On this saw a lift cylinder slides up and down a fixed, chromed column of 79.96 mm diameter. The part wanted closes the cylinder's lower end and guides it on the column over 374 mm of travel.

Heights are from the cylinder's foot. The cylinder has an M95x2 internal thread up to 30 mm, then a 90 mm bore. A grease nipple opens into that bore at 56 mm, at any angle to the thread's end. At full lift the fixed piston's flat lower face, 88 mm across, must stop this part at 80 mm. Oil at 35 bar on 6362 mm² pushes with 22.3 kN there; less the frame's 3.9 kN, the stop takes 18.4 kN.

No oil reaches this place, so it is greased by hand. Coolant and chips come from below, and a bought wiper, 80 x 88 x 5 mm, must keep them out.

Annual need: 400.

It is a bearing, a stop and a holder for the wiper at once. Bronze CuSn12 runs well on chrome with hand greasing, and hollow bar saves boring out the middle.

- **Bore 80 mm, 71 mm long above the wiper groove:** 0.04 mm of play on the column, and the upper end, at 80 mm, is the stop.
- **Spigot 89.96 mm above the thread:** this centres the part in the cylinder's bore, which a thread can't do accurately. Spigot, thread and bore are turned in one chucking.
- **Grease:** a ring outside at 56 mm meets the nipple wherever the thread ends. Two 3 mm holes lead to a groove inside.
- **Strength:** above the thread, the wall is thinnest at those grooves, between 82 and 88 mm. With the holes taken off, 18.4 kN on 778 mm² is 24 MPa.
- **Wiper groove:** 88 mm across and 5 mm wide, 4 mm from the lower face. Those lowest 4 mm are opened to 81 mm, 0.52 mm clear of the column a side, so that grit that the wiper turns back can fall out. The running bore would clear the column by only 0.02 mm a side there, hold the grit and score the chrome. The wider mouth still leaves 1 mm of wall to the pin holes.
- **Two pin holes for a spanner:** only 2.5 mm deep, so they don't break into that groove.

The model, in build123d:

```python
"""Lift gland."""

from build123d import *

RIGHT = (1, 0, 0)
BACK = (0, 1, 0)
DOWN = (0, 0, -1)
HERE = Location()
CUT = Mode.SUBTRACT
POINT = 0.3
EDGE = 1
COLUMN_D = 80
BARREL_BORE = 90
GLAND_LONG = 80
WIPER_Z = 9
GLAND_GREASE_Z = 56


def aimed(point, way, at=HERE):
    """The place whose z runs along way."""
    return at * Plane(point, x_dir=RIGHT if abs(way[0]) < 1e-9 else BACK, z_dir=way).location


def about(middle, size):
    return middle - size / 2, middle + size / 2


def outlined(plane, outline):
    """A sketch of corners (u, v) or (u, v, radius)."""
    with BuildSketch(plane) as sketch:
        Polygon(*[corner[:2] for corner in outline], align=None)
        for u, v, radius in [corner for corner in outline if len(corner) == 3]:
            fillet(sketch.vertices().sort_by_distance((u, v, 0))[0], radius)
    return sketch.sketch


def oblong(u, v, radius=0):
    return [(a, b, radius)[: 3 if radius else 2] for a, b in ((u[0], v[0]), (u[1], v[0]), (u[1], v[1]), (u[0], v[1]))]


def turned(profile, at=HERE, mode=Mode.ADD):
    """A profile of (diameter, z) or (diameter, z, radius), revolved about the z of at."""
    place = Plane(at)
    section = outlined(Plane(place.origin, x_dir=place.x_dir, z_dir=-place.y_dir), [(d / 2, *rest) for d, *rest in profile])
    revolve(section, Axis(place.origin, place.z_dir), mode=mode)


def groove(floor, span, mouth):
    turned(oblong((floor, mouth), span), mode=CUT)


class Bore:
    """A hole down the z of its place."""

    def __init__(self, at, d, depth, tap=0, pitch=0, tap_depth=0, reamed=False, flat=False):
        self.at, self.d, self.depth = at, d, depth
        self.tap, self.pitch, self.tap_depth = tap, pitch, tap_depth
        self.reamed, self.flat = reamed, flat


def bored(*holes):
    for hole in holes:
        d, depth = (hole.d - 0.2, hole.depth + 1) if hole.reamed else (hole.d, hole.depth)
        mouth, step = (hole.d, hole.depth) if hole.reamed else (hole.tap, hole.tap_depth)
        upper = [(mouth, 0), (mouth, -step), (d, -step)] if mouth else [(d, 0)]
        turned([(0, 0), *upper, (d, -depth), (0, -depth - POINT * d * (not hole.flat))], hole.at, CUT)


GLAND_THREAD = 30
GLAND_D = 95
GLAND_SPIGOT = BARREL_BORE - 0.04
GLAND_OUTSIDE = [(GLAND_SPIGOT - 2, GLAND_LONG), (GLAND_SPIGOT, GLAND_LONG - 1), (GLAND_SPIGOT, GLAND_THREAD), (GLAND_D - 2, GLAND_THREAD), (GLAND_D, GLAND_THREAD - 1), (GLAND_D, 0)]
GLAND_GROOVES = [(COLUMN_D + 2, about(GLAND_GREASE_Z, 4)), (COLUMN_D + 8, (WIPER_Z - 5, WIPER_Z)), (COLUMN_D + 1, (0, WIPER_Z - 5))]  # for grease, for the wiper, and for grit to fall out below it
GLAND_PIN_HOLES = [Bore(aimed((x, 0, 0), DOWN), 3, 2.5) for x in about(0, 86)]
GLAND_FEED = (GLAND_SPIGOT - 2, about(GLAND_GREASE_Z, 4))  # a ring under the nipple, so that grease finds the cross holes however the thread ends
GLAND_CROSS_HOLES = [Bore(aimed((0, s * GLAND_SPIGOT / 2, GLAND_GREASE_Z), (0, s, 0)), 3, 6) for s in (-1, 1)]

with BuildPart() as piece:
    turned([*GLAND_OUTSIDE, (COLUMN_D, 0), (COLUMN_D, GLAND_LONG - EDGE), (COLUMN_D + 2 * EDGE, GLAND_LONG)])
    for floor, span in GLAND_GROOVES:
        groove(floor, span, COLUMN_D)
    groove(*GLAND_FEED, BARREL_BORE)
    bored(*GLAND_PIN_HOLES, *GLAND_CROSS_HOLES)

result = piece.part
```
